Design the inner panel of a survey drone's left wing, from the body at y 60 mm to the outer panel at y 420.5; x runs forward from the joiner's axis, y outward from the centre line. The root aerofoil is 234 mm long and 30 thick. A 16 mm carbon joiner at x 0 reaches y 169, a 6 mm pin stands at x 95, a plug of 16 × 8 × 10 mm sits at x −26, and at x −54 the body has a pocket 12.4 × 7.4 mm, 11.3 deep, with an M4 screw from below at y 54. An 8 mm carbon spar runs from x 66, y 68 out into the other panel. The elevon's hinge line passes x −96 at y 300, swept back 12°, with its 23.5 × 8 × 22 mm servo 60 mm ahead. A 3 g pull-up puts 11 N m on the root. It works from −30 to +40 °C; 30 a year.

The joiner and spar carry the bending, so the panel has to hold its shape and pass load between the two. I print it in PA12: ribs, servo pocket and plug seat come in one piece, and 30 a year don't repay moulds.

The skin is 0.9 mm. Two ribs of 1.6 mm, one halfway along the joiner and one at its end, hand the load across to the spar; the next two are 1.0 mm. A 1.6 mm web follows the spar.

The joiner's hole is drilled to 16.1 mm after printing, as a printed bore is too rough for a sliding tube. It ends 1.5 mm beyond the tube. Some 170 mm of nylon shrinks by 0.9 mm over 50 K, so the root stays closed in the cold.

A 12 × 7 mm tongue with an M4 insert enters the body's pocket, and one screw holds the wing. At the outer end an 8 mm spigot with 1.2 mm walls sets the next panel's incidence while the glue cures.

The model, in CadQuery:

```python
"""Left inner wing."""

import math
import cadquery as cq

X, Y = cq.Vector(1, 0, 0), cq.Vector(0, 1, 0)
FAR = 60  # a cut or a rib that runs right through
SKIN = 0.9
RIB = 1.0
WEB = 1.6
GLUE, PLAY = 0.2, 0.2  # a side, where a part is bonded into a printed seat or lies in one
SLIM = ((0, 0), (0.01, 0.27), (0.04, 0.52), (0.1, 0.77), (0.2, 0.95), (0.32, 1), (0.45, 0.94), (0.6, 0.77), (0.75, 0.54), (0.88, 0.29), (1, 0))
WING_ROWS = ((60, 118, -116, 30, 0), (170, 81, -122, 24.5, 0), (300, 37, -135, 20.5, 4), (425, -7, -154, 17, 8), (600, -78, -188, 13, 13), (768, -157, -230, 8.5, 18))
WING_CAMBER, WING_EDGE = 0.015, 1
FOIL_STEPS = (0.1, 0.2, 0.32, 0.45, 0.57, 0.68, 0.78, 0.87, 0.94, 1)
WING_ROOT = WING_ROWS[0][0]
WING_SPLIT = 420.5  # bonded seam, so that each panel fits the printer
WING_LAP, WING_LAP_WALL = 8, 1.2  # that seam's spigot, which also sets the outer panel's incidence
WING_RIBS = (120, 171, 262, 345)
ROOT_RIB = 1.3
JOINER_D = 16
JOINER_L = 338
JOINER_Z = 3
JOINER_FLOAT = 1.5  # room at each end, so that wings and body can shrink along the joiner in the cold
JOINER_END = JOINER_L / 2 + JOINER_FLOAT
WING_SPAR_D = 8
WING_SPAR_L = 565
SPAR_FLOAT = 4  # the spar is bonded at its root only, so that the nylon can shrink along it in the cold
WING_SPAR_ROOT, WING_SPAR_END = (66, 68, 0), (-141, 680, 16.5)
PIN_D, PIN_L = 6, 24  # locating pins in the roots
JOINER_HOLE = 16.1
WING_PIN, WING_PLUG, WING_LOCK = (95, 1), (-26, 3), (-54, 2.5)  # x and z in the root
LOCK_W, LOCK_T, LOCK_L, LOCK_Y = 12, 7, 11, 54  # the tongue that the wing's lock screw holds
SIGNAL_PLUG = (16, 8, 10)
HINGE_GAP = 0.4
HORN_T = 2
WING_SERVO_FRONT, WING_SERVO_BACK, WING_SERVO_T, WING_SERVO_H, WING_SERVO_Y = 6, 17.5, 8, 22, -3
COVER_Y, COVER_SCREWS, COVER_T = (-32, 8), (-29, 5), 1.2
KNUCKLE_D = 3.4
POINT_D = 2
POINT_L = 11
PILOT_22 = 1.7
INSERT_M4 = 5


def put(frame, at, z):
    """A plane at a point of a frame, by its z axis."""
    x = frame.xDir if abs(z.dot(frame.xDir)) < 0.9 else frame.yDir
    return cq.Plane(frame.toWorldCoords(at), x, z)


def block(xs, ys, zs, at="XY"):
    """A box between two x, two y and two z; one number stands for plus and minus."""
    spans = [s if isinstance(s, tuple) else (-s, s) for s in (xs, ys, zs)]
    low = tuple(a for a, _ in spans)
    return cq.Workplane(at).transformed(offset=low).box(*(b - a for a, b in spans), centered=False)


def pin(d, z0, z1, at):
    return cq.Workplane(at).workplane(offset=z0).circle(d / 2).extrude(z1 - z0)


def turned(profile):
    """A profile of (radius, y), revolved about the joiner's axis."""
    return cq.Workplane("XY", origin=(0, 0, JOINER_Z)).polyline(profile).close().revolve(360, (0, 0), (0, 1))


def steps(first, last, count):
    return [first + (last - first) * k / (count - 1) for k in range(count)]


def blend(rows, s):
    """The row at s, on curves that pass through the given rows and never overshoot them."""
    rates = [[(v - u) / (b[0] - a[0]) for u, v in zip(a, b)] for a, b in zip(rows, rows[1:])]
    slopes = [rates[0], *([2 * p * q / (p + q) if p * q > 0 else 0 for p, q in zip(a, b)] for a, b in zip(rates, rates[1:])), rates[-1]]
    k = min(max(sum(r[0] <= s for r in rows) - 1, 0), len(rows) - 2)
    h = rows[k + 1][0] - rows[k][0]
    t = (s - rows[k][0]) / h
    return [(1 + 2 * t) * (1 - t) ** 2 * a + t * (1 - t) ** 2 * h * p + t * t * (3 - 2 * t) * b + t * t * (t - 1) * h * q for a, b, p, q in zip(rows[k], rows[k + 1], slopes[k], slopes[k + 1])]


def foil_point(y, share, face=0):
    """At span y and that share of the chord: on the upper face (1), the lower face (-1) or the mean line (0)."""
    _, front, rear, thick, rise = blend(WING_ROWS, y)
    half = thick / 2 * blend([(math.sqrt(a), b) for a, b in SLIM], math.sqrt(share))[1] + WING_EDGE / 2 * share ** 2
    return cq.Vector(front + share * (rear - front), y, rise + 4 * WING_CAMBER * (front - rear) * share * (1 - share) + face * half)


def foil_section(y, wall=0):
    """The aerofoil at span y, or the room inside its skin."""
    last = 1
    if wall:
        deep = lambda share: (foil_point(y, share, 1) - foil_point(y, share, -1)).z
        for _ in range(6):
            last -= (deep(last) - 2 * wall - 1) / (deep(last) - deep(last - 0.01)) * 0.01
    rim = lambda s: foil_point(y, s * s * last, 1 if s > 0 else -1)
    marks = [*(-s for s in FOIL_STEPS[::-1]), 0, *FOIL_STEPS]
    points = [rim(s) + (Y.cross(rim(s + 0.005) - rim(s - 0.005)).normalized() * -wall if wall else cq.Vector()) for s in marks]
    return cq.Wire.assembleEdges([cq.Edge.makeSpline(points, parameters=marks), cq.Edge.makeLine(points[-1], points[0])])


def foil_solid(stations, wall=0):
    return cq.Workplane(obj=cq.Solid.makeLoft([foil_section(y, wall) for y in stations]))


def rib(y0, y1, posts, last=0.68, flange=2.4):
    """A rib from y0 to y1, with lightening holes between its posts (x, half width)."""
    _, front, rear, *_ = blend(WING_ROWS, y0)
    share = lambda x: (front - x) / (front - rear)
    ends = [0.07, *(share(x + sign * half) for x, half in sorted(posts, reverse=True) for sign in (1, -1)), last]
    plate = block((rear - 5, front + 5), (y0, y1), FAR)
    for a, b in zip(ends[::2], ends[1::2]):
        if (b - a) * (front - rear) > 5:
            rim = [(foil_point(y0, s, face), face) for face, run in ((1, steps(a, b, 3)), (-1, steps(b, a, 3))) for s in run]
            hole = cq.Workplane("XZ", origin=(0, y1 + 1, 0)).polyline([(p.x, p.z - face * flange) for p, face in rim]).close().extrude(y1 - y0 + 2)
            plate = plate.cut(hole)
    return plate


def hinge_line(root, tip):
    along = (tip - root).normalized()
    forward = (X - along * along.x).normalized()
    return cq.Plane(root, forward, forward.cross(along))


ELEVON = hinge_line(foil_point(300, 0.775), foil_point(660, 0.73))
ELEVON_START, ELEVON_END, ELEVON_REACH, ELEVON_SUNK, ELEVON_POINTS = -8, 362, 60, -3, (16, 180, 335)
WING_SPAR = hinge_line(cq.Vector(*WING_SPAR_ROOT), cq.Vector(*WING_SPAR_END))


def plug_housing(size, at):
    return block(size[0] / 2 + 1.2, size[1] / 2 + 1.2, (-3, size[2] + 1.2), at)


def plug_pocket(size, at):
    """The plug lies on the ledge at the pocket's floor; its wires pass through."""
    pocket = block(size[0] / 2 + PLAY, size[1] / 2 + PLAY, (-5, size[2]), at)
    return pocket.union(block(size[0] / 2 - 1.2, size[1] / 2 - 1.2, (0, size[2] + 3), at))


def servo_bay():
    """Solid round the servo, the hinge points and the cut-out of the elevon."""
    reach = ELEVON_REACH
    bay = block((reach - WING_SERVO_BACK - 1.3, reach + 10.3), (COVER_Y[0] - 1.2, COVER_Y[1] + 1.2), (-FAR, ELEVON_SUNK + WING_SERVO_T / 2 + 1.2), ELEVON)
    bay = bay.union(block((-FAR - 20, HINGE_GAP + RIB), (ELEVON_START - 1.8, ELEVON_END + 1.8), FAR, ELEVON))
    for y in ELEVON_POINTS:
        bay = bay.union(block((0, POINT_L + 1.2), (y - 3, y + 3), FAR, ELEVON))
    return bay


def servo_pocket():
    reach, low, high = ELEVON_REACH, ELEVON_SUNK - WING_SERVO_T / 2, ELEVON_SUNK + WING_SERVO_T / 2
    lead = put(ELEVON, (reach - 13, WING_SERVO_Y - WING_SERVO_H + 1, ELEVON_SUNK), ELEVON.yDir * -1)
    pocket = (
        block((reach - WING_SERVO_BACK - PLAY, reach + WING_SERVO_FRONT + PLAY), (WING_SERVO_Y - WING_SERVO_H - PLAY, WING_SERVO_Y + PLAY), (low - 1, high), ELEVON)
        .union(block((reach - WING_SERVO_BACK - PLAY, reach + 9 + PLAY), (COVER_Y[0] - PLAY, COVER_Y[1] + PLAY), (-FAR, low), ELEVON))
        .union(block((reach - 7.5, reach + 7.5), (WING_SERVO_Y - 0.1, HORN_T / 2 + 0.6), (-FAR, high), ELEVON))
        .union(pin(4, 0, 12, lead))  # the servo's lead
    )
    for y in COVER_SCREWS:
        pocket = pocket.union(pin(PILOT_22, 0, 8, put(ELEVON, (reach - 6, y, low - COVER_T), ELEVON.zDir)))
    return pocket


def surface_cut_out():
    room = block((-FAR - 20, HINGE_GAP), (ELEVON_START - 0.8, ELEVON_END + 0.8), FAR, ELEVON)
    for y in ELEVON_POINTS:
        room = room.union(pin(KNUCKLE_D + 0.8, -2, 2, put(ELEVON, (0, y, 0), ELEVON.yDir)))
        room = room.union(pin(POINT_D + 2 * GLUE, 0, POINT_L, put(ELEVON, (0, y, 0), ELEVON.xDir)))
    return room


def wing_spar_x(y):
    return WING_SPAR_ROOT[0] + (WING_SPAR_END[0] - WING_SPAR_ROOT[0]) * (y - WING_SPAR_ROOT[1]) / (WING_SPAR_END[1] - WING_SPAR_ROOT[1])


def wing_frames():
    """Ribs, shear web and servo bay of the panel."""
    frames = block(WEB / 2, (-10, WING_SPAR_L + SPAR_FLOAT + 2), FAR, WING_SPAR)
    for y in WING_RIBS:
        on_joiner = y < JOINER_END + 5  # these ribs pass the spar's load to the joiner
        frames = frames.union(rib(y, y + (WEB if on_joiner else RIB), [(wing_spar_x(y), 6.5), *[(5, 16)] * on_joiner]))
    for y in (*WING_RIBS, WING_SPLIT):  # collars that the spar slides in
        frames = frames.union(pin(WING_SPAR_D + 2.4, -6, 6, put(WING_SPAR, (0, (y - WING_SPAR_ROOT[1]) / WING_SPAR.yDir.y, 0), WING_SPAR.yDir)))
    return frames.union(servo_bay())


def wing_spar_bore():
    bore = pin(WING_SPAR_D + 2 * PLAY, 0, WING_SPAR_L + SPAR_FLOAT, put(WING_SPAR, (0, 0, 0), WING_SPAR.yDir))
    return bore.union(block(WEB / 2 + GLUE, (0, WING_SPAR_L - 20), WING_SPAR_D / 2 + 1.5 * PLAY, WING_SPAR))  # the web's edges stand clear of the spar


def seam_room():
    """What the seam's spigot fills: all ahead of the elevon's hinge wall."""
    room = block((-300, 100), (WING_SPLIT - 1, WING_SPLIT + WING_LAP), FAR)
    return room.cut(block((-FAR - 20, HINGE_GAP + RIB + GLUE), (0, ELEVON_END), FAR, ELEVON))


def make_left_inner_wing():
    root = lambda at: cq.Plane((at[0], WING_ROOT, at[1]), (1, 0, 0), (0, 1, 0))
    joiner = cq.Plane((0, 0, JOINER_Z), (1, 0, 0), (0, 1, 0))

    frames = (
        wing_frames()
        .union(rib(WING_SPLIT - 1.2, WING_SPLIT + 1, [(wing_spar_x(WING_SPLIT), 7)], 0.68, 3))
        .union(rib(WING_ROOT - 1, WING_ROOT + ROOT_RIB, [(WING_PIN[0] + 4, 11), (wing_spar_x(WING_ROOT), 7), (-30, 42)], 0.86))
        .union(pin(JOINER_D + 2, WING_ROOT - 1, JOINER_END + 5, joiner))
        .union(block(RIB / 2, (WING_ROOT, JOINER_END + 1.5), FAR))
        .union(pin(WING_SPAR_D + 2.4, -1.5, 14, put(WING_SPAR, (0, 0, 0), WING_SPAR.yDir)))
        .union(pin(PIN_D + 3, -1, PIN_L / 2 + 1.5, root(WING_PIN)))
        .union(plug_housing(SIGNAL_PLUG, root(WING_PLUG)))
        .union(block(LOCK_W / 2, 20, (-1, 5), root(WING_LOCK)))
    )

    lap = (WING_SPLIT - 1, WING_SPLIT + WING_LAP + 1)
    hollow = foil_solid((lap[0] - 1, lap[1]), SKIN + GLUE + WING_LAP_WALL).cut(block(WEB / 2, (0, WING_SPAR_L), FAR, WING_SPAR))
    spigot = foil_solid(lap, SKIN + GLUE).intersect(seam_room()).cut(hollow)

    lock_x, lock_z = WING_LOCK
    tongue = (
        block((lock_x - LOCK_W / 2, lock_x + LOCK_W / 2), (WING_ROOT - LOCK_L, WING_ROOT + 1), (lock_z - LOCK_T / 2, lock_z + LOCK_T / 2))
        .edges("|Z").edges("<Y").fillet(4)
    )

    inside = foil_solid(steps(WING_ROOT - 0.5, WING_SPLIT + 0.5, 7), SKIN).cut(frames)
    return (
        foil_solid(steps(WING_ROOT, WING_SPLIT, 7))
        .cut(inside)
        .union(spigot)
        .union(tongue)
        .cut(surface_cut_out())
        .cut(servo_pocket())
        .cut(wing_spar_bore())
        .cut(turned([(0, WING_ROOT - 1), (JOINER_HOLE / 2, WING_ROOT - 1), (JOINER_HOLE / 2, JOINER_END), (0, JOINER_END + JOINER_HOLE / 2 / math.tan(math.radians(59)))]))
        .cut(pin(6, JOINER_END - 1.5, JOINER_END + 6.5, joiner))
        .cut(turned([(0, WING_ROOT - 1), (JOINER_D / 2 + 1.6, WING_ROOT - 1), (0, WING_ROOT + JOINER_D / 2 + 0.6)]))  # lead-in
        .cut(pin(PIN_D + 2 * GLUE, -1, PIN_L / 2, root(WING_PIN)))
        .cut(plug_pocket(SIGNAL_PLUG, root(WING_PLUG)))
        .cut(cq.Workplane("XY", origin=(lock_x, LOCK_Y, lock_z)).circle(INSERT_M4 / 2).extrude(LOCK_T, both=True))
    )


result = make_left_inner_wing()
```
